When a chiller needs less cooling, a solenoid valve pulses hot gas to its evaporator. This pipe, one per machine and 1,500 a year, brings the gas across the cabinet.

It starts at a tee's upward-facing mouth, our datum. The valve's mouth, also facing up, is 226 mm to the left, 282 mm to the rear and 86 mm higher. Both are sockets for 7.94 mm tube, 8 mm deep.

The compressor lies between them, its top 116 mm above datum, and it rocks on rubber. The shelf's underside is at 214 mm; a hanger can come down from it. The evaporator's cold suction pipe runs from left to right straight above the valve, and its foam reaches down to 151 mm. Another hot pipe of the same size stands 73 mm straight behind the tee and rises to 179 mm.

The valve weighs 240 g and sits on a slender joint. The compressor runs at 58 Hz, and the pipe must not ring with it. Inside: R134a, up to 20.7 bar and 90 °C.

The danger here is vibration. A long pipe with a valve at its end could have its first mode near the compressor's 58 Hz, so I keep the span short and leave a place to hold it.

The pipe rises from the tee, goes 45 mm to the rear, then crosses in one diagonal of 328 mm. Following the cabinet's walls would take 226 + 237 = 463 mm. A hanger grips the diagonal 60 mm from the valve's end. With it I estimate the first mode at 74 Hz, to be tested.

The crossing lies 135 mm above the tee's mouth. That leaves 15 mm over the compressor, which needs room to rock, and the shelf is well clear. The suction pipe's foam is nearer: it ends 12 mm above the top of this pipe, so the crossing can't go much higher. The other hot pipe is passed with 11 mm between the tubes.

Copper of 7.94 × 0.7 mm brazes into both sockets; pressure stresses it to 2.07 × 7.94 / 1.4 = 11.7 MPa. It has three bends of two diameters' radius, made on a CNC bender.

The part in build123d (millimetres):

```python
"""Hot gas line. The origin is on the floor, under the middle of the cabinet's rear; x points right, y to the front, z up. The tee's mouth, the brief's datum, lies at (155.37, 410, 185)."""

from build123d import *

CUT = Mode.SUBTRACT
SKIN = 1.2
CLIP = 1.2
COIL_HALF = 149
LINE = (7.94, 0.7)
SOCKET = 8
NIPPLE = 40
LOOP_X = COIL_HALF + SKIN + CLIP + LINE[0] / 2
HOT_TEE_Y = 410
HOT_TEE_Z = 170
BYPASS_TOP = 320
BYPASS_Y = 365
GAS_Y = 128
LOW_Z = 162
EVAPORATOR_MOUTH = -110
JOINT = NIPPLE - 2 * SOCKET  # bare tube between two sockets: room for a wet rag, a cutter or a clip
TEE_L = 30
SOLENOID_L = 70
TEE_X = EVAPORATOR_MOUTH + JOINT + TEE_L / 2
BYPASS_Z = LOW_Z + JOINT + (TEE_L + SOLENOID_L) / 2
BYPASS_RUN = [(LOOP_X, HOT_TEE_Y, HOT_TEE_Z + TEE_L / 2 - SOCKET), (LOOP_X, HOT_TEE_Y, BYPASS_TOP), (LOOP_X, BYPASS_Y, BYPASS_TOP), (TEE_X, GAS_Y, BYPASS_TOP), (TEE_X, GAS_Y, BYPASS_Z + SOLENOID_L / 2 - SOCKET)]
points = BYPASS_RUN
size = LINE
radius = 2 * LINE[0]

d, wall = size
with BuildPart() as pipe:
    with BuildLine():
        path = FilletPolyline(*points, radius=radius)
    with BuildSketch(Plane(points[0], z_dir=Vector(points[1]) - Vector(points[0]))):
        Circle(d / 2)
        Circle(d / 2 - wall, mode=CUT)
    sweep(path=path)

result = pipe.part
```
